Design the sleeve that carries a pump's shaft seal and keeps water off the steel shaft. We build 3,000 pumps a year with one each. Distances in mm run forward from the shaft's shoulder, on which the sleeve's rear end bears.

- Shaft: 25.39 across up to 57; the shoulder is 29.36 across with a 0.5 chamfer
- Impeller hub: bears on the sleeve's front end at 57.5. Its socket, 31.8 across, reaches back to 54.5
- Seal head: for a 31.75 sleeve, slid on from the rear. It runs at 24.5 and needs a stop for its 108 N spring at 51.5; the spring's holder has a 32.25 bore
- Fixed seal seat: bore 33.35, from 13.4 to 24.5
- O-rings: 25 × 1.5 on the shaft, 29 × 1.5 in the hub's socket

The impeller's screw clamps the sleeve with about 7.9 kN, and the pressure test adds 1.4 kN. Water reaches 105 °C.

The seal needs a smooth, rustproof seat, and the sleeve must also pass the impeller's clamping force to the shaft. I turn it from tube of the aluminium bronze CuAl10Ni5Fe4, with outside, collar, bore and O-ring groove in one chucking.

It is 57.5 mm long, 0.5 mm more than the shaft's step, so the hub clamps the sleeve and never touches the step. A collar of 37 mm diameter, 2.5 mm thick, has its rear face at 51.5 mm and stops the spring. It clears the hub by 0.5 mm.

The front end is necked to 29.4 mm for the hub's O-ring. A second O-ring, 9 mm from the rear, stops any water that creeps along the bore. The rear end tapers to 30.55 mm, so the rubber bellows slides on without catching.

Cold, with 9.3 kN in all, the neck's 171 mm² carries 54 MPa. The contact ring on the shoulder, 91 mm², carries 102 MPa. Plain CuSn12, which yields at roughly 140 MPa, would bear that.

Hot, the ring would be too weak in CuSn12. At 105 °C, 85 K above assembly, sleeve and hub outgrow shaft and screw by about 0.05 mm. The joint gives about 5.8 µm per kN, so the clamping force rises by up to 9 kN, to about 17 kN. The neck then carries 99 MPa and holds, but the contact ring carries up to 187 MPa. CuSn12 could yield there, and the screw would then lose clamping force as the pump cools. So I order the CuAl10Ni5Fe4 with a yield strength of at least 250 MPa. That holds even with the pressure test's 1.4 kN on top, which would make about 202 MPa.

CAD program (CadQuery, mm):

```python
"""Sleeve, of CuAl10Ni5Fe4 that yields at 250 MPa or more. Slips on the 1 in step of the JM shaft and carries the seal's head. One O-ring seals it on the shaft, and one in the impeller's hub."""

import cadquery as cq

CASE_FACE = -36
BRACKET_L = 69
FACE_X = CASE_FACE - BRACKET_L
JM_STEP = 73
JM_SHOULDER = 16
JM_SLEEVE_D = 25.39
HUB_SEAT = FACE_X + JM_STEP + 0.5    # the hub bears on the sleeve, clear of the shaft's step
HUB_X = HUB_SEAT - 3
BACK_GLAND = (29.4, 31.8, 2.1)
SLEEVE_D, SLEEVE_BORE, SLEEVE_X = 31.75, JM_SLEEVE_D + 0.04, FACE_X + JM_SHOULDER
SLEEVE_L = HUB_SEAT - SLEEVE_X
SLEEVE_RING_AT = 9
SLEEVE_GLAND = (JM_SLEEVE_D + 2.3, 2.15)
SLEEVE_COLLAR_D, SLEEVE_COLLAR_T, SLEEVE_LEAD = 37, 2.5, (2, 0.6)    # the seal goes on over the lead-in, and its spring bears on the collar
SLEEVE_COLLAR_X = HUB_X - 0.5 - SLEEVE_COLLAR_T


def band(x0, x1, d0, d1):
    """A plain ring about X."""
    return (
        cq.Workplane("XY")
        .polyline([(x0, d0 / 2), (x1, d0 / 2), (x1, d1 / 2), (x0, d1 / 2)])
        .close()
        .revolve(360, (0, 0, 0), (1, 0, 0))
    )


bore, rim, collar, (gland, width), (lead, drop_r) = SLEEVE_BORE / 2, SLEEVE_D / 2, SLEEVE_COLLAR_D / 2, SLEEVE_GLAND, SLEEVE_LEAD
neck, shoulder, back = BACK_GLAND[0] / 2, SLEEVE_L - BACK_GLAND[2], SLEEVE_COLLAR_X - SLEEVE_X
sleeve = (
    cq.Workplane("XY")
    .polyline([(0, bore + 0.4), (0.4, bore), (SLEEVE_L, bore), (SLEEVE_L, neck), (shoulder, neck), (shoulder, rim - 0.1), (shoulder - 0.3, rim),
               (back + SLEEVE_COLLAR_T, rim), (back + SLEEVE_COLLAR_T, collar), (back, collar), (back, rim), (lead, rim), (0, rim - drop_r)])
    .close()
    .revolve(360, (0, 0, 0), (1, 0, 0))
    .cut(band(SLEEVE_RING_AT - width / 2, SLEEVE_RING_AT + width / 2, JM_SLEEVE_D, gland))
)

result = sleeve
```
